- Turns a drive through 90° at 1 : 1 inside a robot's wrist.
- Datum: the point where the two shaft axes cross.
- Mate: a spiral mitre gear of module 3, 17 teeth, 35° right-hand spiral, 10 mm face.
- Its own shaft is 12 mm thick, ends 21 mm from the datum and has an M5 thread in its end and a key 4 mm wide. Shims on the shaft, 16 mm outside, begin 33 mm from the datum and pass the thrust to a bearing.
- A larger gear surrounds that shaft: its front face is 32 mm from the datum, its bore is 28 mm.
- 9.6 N m at peak in both directions, 4,200 rpm, in grease.
- It has to come off for service without a puller.
- 200 a year.

Coming off by hand rules out a press fit. The 12 mm bore therefore slides on the shaft, a key turns it, and the screw in the shaft's end clamps it against the shims. The bore starts just ahead of the shaft's end, so the washer presses on the gear and not on the shaft.

The tooth data follow from the mate, with the opposite hand of spiral. The back of the teeth stops at 30 mm, 2 mm short of the larger gear. Only a slim hub goes on to 33 mm. At 22 mm across it turns 3 mm clear of the larger gear's bore and still leaves 3 mm of metal over the keyway.

It is made of 16MnCr5: turned, the teeth milled gap by gap, then case-hardened. The flanks are ground, because hardening distorts them and they run at 11 m/s.

The part in CadQuery (millimetres):

```python
"""Inner mitre gear."""

import math
import cadquery as cq

LEAD = 0.5  # lead-in chamfer of seats, spigots and shaft ends
KEY_WIDTH, KEY_DEPTH = 4, 1.8  # DIN 6885: the keyway's width, and its depth in the hub

# A spiral mitre gear of 35 degrees; its apex is the origin and its back lies toward +z. The flanks are ground after hardening,
# to grade 6 of ISO 17485, which is good for 40 m/s. Each gear is shimmed to its measured mounting distance, for 0.15 mm of backlash.
module, count, width = 3, 17, 10
back, hub, end, bore = 30, 22, 33, 12
hand = -1  # its mate has the other
ADDENDUM, DEDENDUM, SPIRAL = 0.85, 1.12, math.radians(35)

cone = module * count / math.sqrt(2)
middle = cone - width / 2


def angle(height):
    """The cone's angle at so many modules over the pitch line."""
    return math.pi / 4 + math.atan(height * module / cone)


def corner(distance, height):
    """(radius, z) at a distance along the pitch line and so many modules over it."""
    reach = distance / math.cos(angle(height) - math.pi / 4)
    return reach * math.sin(angle(height)), reach * math.cos(angle(height))


def twist(ratio):
    """How far a tooth winds round the axis while its distance from the apex grows by this ratio."""
    return hand * math.sqrt(2) * math.tan(SPIRAL) * math.log(ratio)


def gap(distance):
    """A tooth gap square to the pitch line: a spherical involute, the round root and the other involute. At mid-face it lies on +x."""
    base = math.asin(math.sin(math.pi / 4) * math.cos(math.atan(math.tan(math.radians(20)) / math.cos(SPIRAL))))

    def unrolled(slant):
        arc = math.acos(math.cos(slant) / math.cos(base))
        return arc / math.sin(base) - math.atan(math.tan(arc) / math.sin(base))

    def point(height, side):
        slant, reach, half = angle(height), 1, 0
        if side:
            half = side * ((math.pi / 2 + 0.025) / count - unrolled(math.pi / 4) + unrolled(slant))
        for _ in range(3):
            turn = half + twist(reach)
            reach = math.sqrt(2) / (math.sin(slant) * math.cos(turn) + math.cos(slant))
        turn += twist(distance / middle)
        radius = reach * distance * math.sin(slant)
        return cq.Vector(radius * math.cos(turn), radius * math.sin(turn), reach * distance * math.cos(slant))

    left, right = ([point(height, side) for height in (1, 0, -0.95)] for side in (1, -1))
    return cq.Wire.assembleEdges([
        cq.Edge.makeThreePointArc(*left),
        cq.Edge.makeThreePointArc(left[2], point(-DEDENDUM, 0), right[2]),
        cq.Edge.makeThreePointArc(*right[::-1]),
        cq.Edge.makeLine(right[0], left[0]),
    ])


toe = cone - width
front = corner(toe, -1.45)[1]
heel = corner(cone, ADDENDUM)

# The blank with its bore
blank = (
    cq.Workplane("XZ")
    .polyline([
        corner(toe, -1.45),
        corner(toe, ADDENDUM),
        heel,
        (heel[0] - (back - heel[1]), back),
        (hub / 2, back),
        (hub / 2, end - LEAD),
        (hub / 2 - LEAD, end),
        (bore / 2 + LEAD, end),
        (bore / 2, end - LEAD),
        (bore / 2, front + LEAD),
        (bore / 2 + LEAD, front),
    ])
    .close()
    .revolve(360, (0, 0, 0), (0, 1, 0))
)

# The tooth gaps
sections = [gap(middle + (width / 4 + 1) * k) for k in (-2, -1, 0, 1, 2)]
tooth_gap = cq.Solid.makeLoft(sections)
gaps = cq.Workplane("XY").newObject([
    tooth_gap.moved(cq.Location(cq.Vector(0, 0, 0), cq.Vector(0, 0, 1), (k + 0.5) * 360 / count))
    for k in range(count)
])

keyway = cq.Workplane("XY", origin=(0, 0, front)).box(
    bore / 2 + KEY_DEPTH, KEY_WIDTH, end - front, centered=(False, True, False)
)

result = blank.cut(gaps).cut(keyway)
```
